At each fingertip of an air-driven glove this piece anchors a bellows' snap-on end cap to the cloth, and with it a 6 × 0.4 mm tape that ends 2.1 mm ahead of the datum, the cap's middle; heights count from the cloth, whose seams leave 18 mm of width. The bellows' axis is 12 mm up, with an 11.5 mm land from −3.7 to 2.2 mm and a 14 mm collar from 2.2 to 4.6 mm; the cap has toes 4.6 mm up, hooks reaching in to 4.8 mm from the middle with tops at 6.2 mm, a slot from 2.1 to 4.7 mm, and beyond it an end wall to 6.5 mm, whose lower edge is 1.7 mm up. Thrust is 12.3 N outward or 7.4 N inward, nothing hard may reach the skin, and 150,000 are needed a year.

The thrust acts 10.2 mm above the tape, so the keeper must resist 0.125 N m of tipping as well as the push itself. It is moulded in polypropylene and bar-tacked to the cloth's outer side, through the tape.

Two horns carry the land. Their heads reach 5.4 mm from the middle, which gives the cap's hooks a 0.6 mm catch. Between them a 7 mm channel takes the tape, on a 1.6 mm sole that a needle can pass.

A stop, 2.4 mm thick, stands in the cap's 2.6 mm slot and takes thrust both ways. Its top is hollowed to clear the collar by 0.3 mm, so that the cap can be pressed down that far to snap. Ahead of the stop the sole thins to a 1.4 mm ledge, which leaves the cap's end wall the same 0.3 mm. At the full 1.6 mm it would meet the wall after 0.1 mm, or 0.2 mm with the drafts.

The sole is 15 mm wide and runs 8 mm inward and 6 mm outward. Over that length the moment puts about 9 N on each end, and some 6 MPa on the inner tail's root, and under 3 MPa on the thinner ledge's. The ledge ahead of the stop is only 1.4 mm long and lies under the cap's wall, so it can take no tacks. One row goes through the inner tail and the other across the channel at the datum, 8 mm from the tail's end, where the inward thrust's 0.075 N m pulls on it with about 9 N. The mould parts between horns and stop.

The part in build123d (millimetres):

```python
"""End keeper."""

import math
from build123d import *

AXIS_H = 12  # the bellows' axis over the cloth
LAND = 11.5
COLLAR = 14
CLIP_W = 7
WAIST = 14
FOOT_W, FOOT_H = 18, 4.3  # 3 of the cloth stay free on each side, for its seams
SOLE, CHANNEL = 1.6, 7  # the tape lies on the sole, between the horns, and the needle goes through both
HORN_NECK = 4.7
HORN_HEAD = 5.4
HORN_Z = 6.2
SLACK = 0.1
SNAP_ROOM = 0.3  # under the toes and under the collar, so that the hooks can pass the horns; the soft land lifts them back
END_LAND = 2.1
END_ROOM = 4.7
STOP_H = 7.5  # the end keeper's stop, which stands in the collar's room
SOLE_W = 15
CAP_SOLE = (8, 6)
LEDGE = 1.4  # the sole's thickness ahead of the stop, which leaves SNAP_ROOM under the cap's end wall
SOLE_R = 1
DRAFT, SOLE_DRAFT = 1, 0.6


def both_sides(half):
    return [*half, *[(-x, z) for x, z in half[::-1]]]


def cradle():
    """A keeper's section: a thin sole, a foot at each side, and two horns that carry the land and take the cap's hooks."""
    with BuildSketch(Plane.XZ) as sketch:
        Polygon(*both_sides([(FOOT_W / 2, 0), (FOOT_W / 2, FOOT_H), (HORN_NECK, FOOT_H), (HORN_NECK, HORN_Z), (HORN_HEAD, HORN_Z), (HORN_HEAD, HORN_Z + 0.6),
                             (HORN_NECK - 0.3, HORN_Z + 2.4), (CHANNEL / 2, HORN_Z + 2.4), (CHANNEL / 2, SOLE)]), align=None)
        with Locations((0, AXIS_H)):
            Circle(LAND / 2, mode=Mode.SUBTRACT)
    return sketch.sketch


def end_keeper(inward, outward):
    """A keeper with a stop for its cap, and a long sole; one row of tacks goes through the inner tail, one across the channel."""
    start = END_LAND + SLACK
    with BuildPart() as keeper:
        extrude(Pos(0, start) * cradle(), amount=start + CLIP_W / 2, dir=(0, -1, 0), taper=DRAFT / 2)
        with BuildSketch(Plane.XZ.offset(-start)):
            Polygon(*both_sides([(FOOT_W / 2, 0), (FOOT_W / 2, FOOT_H), (WAIST / 2, FOOT_H), (WAIST / 2, STOP_H)]), align=None)
            with Locations((0, AXIS_H)):
                Circle(COLLAR / 2 + SNAP_ROOM, mode=Mode.SUBTRACT)
        extrude(amount=END_ROOM - SLACK - start, dir=(0, 1, 0), taper=DRAFT / 2)
        for length, thickness in ((outward - start, LEDGE), (-inward - start, SOLE)):
            with BuildSketch(Plane.XZ.offset(-start)):
                Polygon(*both_sides([(SOLE_W / 2, 0), (SOLE_W / 2, thickness)]), align=None)
            extrude(amount=abs(length), dir=(0, math.copysign(1, length), 0), taper=SOLE_DRAFT)
            ends = keeper.edges().group_by(Axis.Y)[-1 if length > 0 else 0].sort_by(Axis.X)
            fillet([ends[0], ends[-1]], SOLE_R)
    return keeper.part


result = end_keeper(*CAP_SOLE)
```
